Five cables run along a robot's upper arm and bend round its elbow. Each time the elbow moves they tug, and that tug must not reach their plugs. Design the part that grips them just before the elbow.

It hangs from a flat metal web, 2.5 mm thick, with two 3.4 mm holes 40 mm apart across the arm. Room on the web is 28 mm along the arm and 122 mm across. Screws can come down through the holes.

All cables run 10.5 mm below the web. Measured across the arm from midway between the holes, they lie at −16 (4 mm thick), −8.5 (3), −3 (3), 2.5 (2.5) and 8.5 mm (4). Their jackets are rubber and their plugs are already on, so nothing can be threaded through. Two a year.

Plugs already fitted mean that every cable has to enter from the side. Each therefore gets a round hole with a throat open at the bottom, 0.7 of the cable's diameter wide. The rubber jacket squeezes through and then can't drop out.

Against a tug along the cable, a hole as wide as its cable would fail: it doesn't press on the jacket, so the cable could slide through and pull at its plug. Each hole is therefore 0.4 mm smaller than its cable, which is 3.6, 2.6, 2.6, 2.1 and 3.6 mm in the brief's order.

Printed PA12 suits this: it gives a little at the throats, bites well on tapping screws, and two a year need no mould.

The block is 50 mm wide, 14.5 mm high and 12 mm along the cables, which gives each a good length of grip. At least 2.9 mm of nylon stands between neighbouring holes.

The screws, 2.9 × 9.5 mm, reach 7 mm past the web, into 2.3 mm holes that are 8 mm deep. These end above the level of the outermost cable, so a screw's point cannot touch it.

The model, in CadQuery:

```python
"""Cable comb. Hangs under the web, to keep the elbow's pull off the cables' plugs; the cables are pushed in through its throats.

Z = 0 on the web's underside, midway between its holes; X runs along the arm, and Y across it, against the sense in which the cables' places are given."""

import cadquery as cq

CROSS_BAR = (36, 8)
CROSS_PLACES = ((112, 28), (232, 3), (354, 22))
HUB_BOX_SCREWS = 40
CROSS_WEB = 2.5
ELBOW_CABLES = {"elbow": (-16, 4), "wrist": (-8.5, 3), "gripper": (-3, 3), "palm camera": (2.5, 2.5), "depth camera": (8.5, 4)}  # place across the arm, and diameter
ELBOW_CABLES_Y = 13
CABLE_GRIP = 0.4  # off a cable's diameter, so that its hole presses on the jacket


def bar_screws():
    return [(0, -HUB_BOX_SCREWS / 2), (0, HUB_BOX_SCREWS / 2)]


drop = CROSS_PLACES[-1][1] + CROSS_BAR[1] / 2 - CROSS_WEB - ELBOW_CABLES_Y
p = (
    cq.Workplane("YZ")
    .center(0, -(drop + 4) / 2)
    .rect(HUB_BOX_SCREWS + 10, drop + 4)
    .extrude(6, both=True)
)
for across, d in ELBOW_CABLES.values():
    cable = cq.Workplane("YZ").center(-across, -drop)
    p = p.cut(cable.circle((d - CABLE_GRIP) / 2).extrude(6, both=True))
    p = p.cut(cable.center(0, -drop / 2).rect(0.7 * d, drop).extrude(6, both=True))

result = (
    p.copyWorkplane(cq.Workplane("XY"))
    .pushPoints(bar_screws())
    .hole(2 * 1.15, 8)
)
```
